This stem carries the turn of a volume knob down through a pipettor's cover to the setting screw, about 50 N mm at most. Measured from the top of the deck, the screw's plain 5.96 mm end reaches up to 11 mm, and the knob's 9 mm bore runs from 40.5 to 52.5 mm. The stem is fitted after the cover, through an opening about 14 mm wide at its narrowest, and a hex key can reach it only from the right, 7 mm above the deck; 300 a year are needed, wiped with 70% ethanol where they show.

The stem is a coupling at its lower end and a plain shaft above. The lower 12 mm is a hub of 13 mm diameter, which still drops through the cover's opening. It starts 1 mm above the deck, so it does not rub, and its reamed 6 mm bore takes 10 mm of the screw.

An M3 set screw grips the setting screw's end, 6 mm up the hub where the key reaches. The hub's wall gives it (13 − 6) / 2 = 3.5 mm, or seven turns of thread. A hub no thicker than the 9 mm shaft would leave three.

Above a short cone the shaft is 8.97 mm, a sliding fit in the knob. At 51 mm overall it ends 0.5 mm short of the end of the knob's 9 mm bore, so the knob's height can be set before it is clamped.

It is turned from 303, which resists the ethanol without a coating.

The model, in build123d:

```python
"""Knob stem. z = 0 is the hub's lower end, 1 mm above the top of the deck."""

from build123d import *

STEM_D = 9
STEM_L = 51
DOWN = [0, 0, -1]
RIGHT = [1, 0, 0]
HANGING = (Align.CENTER, Align.CENTER, Align.MAX)


def outline(*corners):
    """A polygon; a third number rounds that corner."""
    Polygon(*[corner[:2] for corner in corners], align=None)
    for u, v, radius in (corner for corner in corners if len(corner) == 3):
        fillet(vertices().sort_by_distance((u, v, 0))[0], radius)


def on(way, level, points):
    """Places on the face that looks along `way`; the points give the other two coordinates."""
    k = [abs(c) for c in way].index(1)
    return [Plane((*p[:k], level, *p[k:]), z_dir=way).location for p in points]


def drill(places, *steps):
    with Locations(*places):
        for d, depth in steps:
            Cylinder(d / 2, depth, align=HANGING, mode=Mode.SUBTRACT)


def ream(places, d, depth):
    drill(places, (d, depth), (round(d - 0.2, 1), depth + 0.6))


def turned(*corners):
    """A half section of (radius, z) corners, revolved."""
    with BuildPart() as part:
        with BuildSketch(Plane.XZ):
            outline(*corners)
        revolve(axis=Axis.Z)
    return part.part


r = STEM_D / 2 - 0.015
with BuildPart() as part:
    add(turned((0, 0), (6.5, 0), (6.5, 12), (r, 14), (r, STEM_L - 0.4), (r - 0.4, STEM_L), (0, STEM_L)))
    ream(on(DOWN, 0, [(0, 0)]), 6, 10.5)
    drill(on(RIGHT, 6.5, [(0, 6)]), (3, 6.5))

result = part.part
```
